A guide wheel on an outdoor track robot hangs below this shelf and its gearhead stands on top; the wheel is pushed sideways with up to 780 N, 146 mm below the shelf's top face, and the traction of a driven wheel adds 427 N along y at the same height. From the wheel's axis on that face, the gearhead and the bearing housing share a 60 mm pilot, 3 mm deep from above and 6 mm from below, and four M6 screws on a 70 mm circle, at (±35, 0) and (0, ±35), while undriven wheels have a cover of 84 × 96 mm with M4 screws at (±35, ±41). The supporting arm stands on top with a 54 × 54 mm foot from y 54 to 108 and its 16 mm upright at the back; it has M6 threads at x 0 and ±11 and 5 mm dowels at x ±22, all at y 100, and M6 clearance holes at (±19, 62) and a 20 mm hole at (0, 73). Yearly need: 48.

The side push twists the shelf between wheel and arm: 780 N × 0.14 m to its mid-thickness is 109 N m. I mill it from 6061 plate, 12 mm thick under the rim.

- **Strength:** a 20 mm hole under the foot leaves 53 mm of width. The shear there is about 55 MPa with the rim left out. Traction bends the same section with 427 N × 0.14 m = 60 N m, which is 47 MPa. Together they make an equivalent stress of about 106 MPa, and 6061-T6 yields at about 275.
- **Rim:** a wall 14 mm high round the arm's foot stiffens the neck. It starts at y 49, just clear of the cover.
- **Pilot:** one 60 mm bore runs right through. The two pilots fill 9 of its 12 mm, so gearhead and housing are centred on the same surface.
- **Two rows of screws:** three go up into the upright and two come down through the foot, 38 mm apart along the shelf, to hold the traction's moment.
- **Dowels:** one enters a round hole, the other a slot 2 mm longer, so both fit without forcing.

The model, in CadQuery:

```python
"""Wheel shelf. Origin on its top, on the wheel's axis. A rim round the arm's foot stiffens its neck."""

import cadquery as cq

CLEAR = {3: 3.4, 4: 4.5, 5: 5.5, 6: 6.6, 8: 9.0}  # ISO 273 medium
PLAY = 0.04
DOWEL_FLOAT = 2  # of each pair of dowels one enters a round hole, the other a slot this much longer that points at it
BEAM_Y = 230
GUIDE_Y = 376
RAIL_H = 30
RAIL_SUNK = 2
SLIDE_GAP = RAIL_H - RAIL_SUNK
SLIDE_T = 10
ARM_W = 54
ARM_T = 16
FOOT_HOLE_D, FOOT_HOLE_Y, FOOT_SCREW = 20, 35, (19, 46)  # from the arm's back
ARM_Y = BEAM_Y + SLIDE_GAP + SLIDE_T
SHELF_T = 12
SHELF_W = 84
SHELF_L = 96
SHELF_RIM_H, SHELF_RIM_T = 14, 4
SHELF_SCREW_X, SHELF_DOWEL_X = (-11, 0, 11), 22
PILOT_D = 60
FLANGE_PCD = 70
COVER_SCREWS = [(x, y) for x in (-35, 35) for y in (-41, 41)]
BOTH = (-1, 1)


def mirrored(*corners):
    """The corners of one half of an outline, and those of the other half after them."""
    return [*corners, *[(-x, y) for x, y in reversed(corners)]]


SHELF_BACK = GUIDE_Y - ARM_Y
SHELF_NECK, RIM_Y = ARM_W / 2 + SHELF_RIM_T + 1, (SHELF_L / 2 + 1, SHELF_BACK - ARM_T)


def shelf_tray():
    """The room inside the shelf's rim, open to the back."""
    return (
        cq.Workplane("XY")
        .polyline(mirrored(
            (SHELF_W / 2 - SHELF_RIM_T - 1, RIM_Y[0] + SHELF_RIM_T),
            (SHELF_NECK - SHELF_RIM_T, RIM_Y[1]),
            (SHELF_NECK - SHELF_RIM_T, SHELF_BACK),
        ))
        .close()
        .extrude(SHELF_RIM_H)
        .edges("|Z").edges("<Y").fillet(4.5)
    )


w, half = SHELF_W / 2, SHELF_L / 2
plate = (
    cq.Workplane("XY")
    .polyline(mirrored((w, -half), (w, RIM_Y[0]), (SHELF_NECK, RIM_Y[1]), (ARM_W / 2, SHELF_BACK)))
    .close()
    .extrude(-SHELF_T)
    .edges("|Z").edges("<Y").fillet(4)
)
plate = (
    cq.Workplane("XY")
    .add(plate.val())
    .pushPoints([(0, 0)]).hole(PILOT_D)
    .pushPoints([(0, SHELF_BACK - FOOT_HOLE_Y)]).hole(FOOT_HOLE_D)
    .pushPoints([(FLANGE_PCD / 2, 0), (0, FLANGE_PCD / 2), (-FLANGE_PCD / 2, 0), (0, -FLANGE_PCD / 2)]).hole(CLEAR[6])
    .pushPoints(COVER_SCREWS).hole(4)
    .pushPoints([(side * FOOT_SCREW[0], SHELF_BACK - FOOT_SCREW[1]) for side in BOTH]).hole(6)
    .pushPoints([(x, SHELF_BACK - ARM_T / 2) for x in SHELF_SCREW_X]).hole(CLEAR[6])
    .pushPoints([(-SHELF_DOWEL_X, SHELF_BACK - ARM_T / 2)]).hole(5)
    .pushPoints([(SHELF_DOWEL_X, SHELF_BACK - ARM_T / 2)])
    .slot2D(DOWEL_FLOAT + 5 + PLAY, 5 + PLAY)
    .cutBlind(-SHELF_T)
)
rim = (
    cq.Workplane("XY")
    .polyline(mirrored((w, RIM_Y[0]), (SHELF_NECK, RIM_Y[1])))
    .close()
    .extrude(SHELF_RIM_H)
    .cut(shelf_tray())
)

result = plate.union(rim)
```
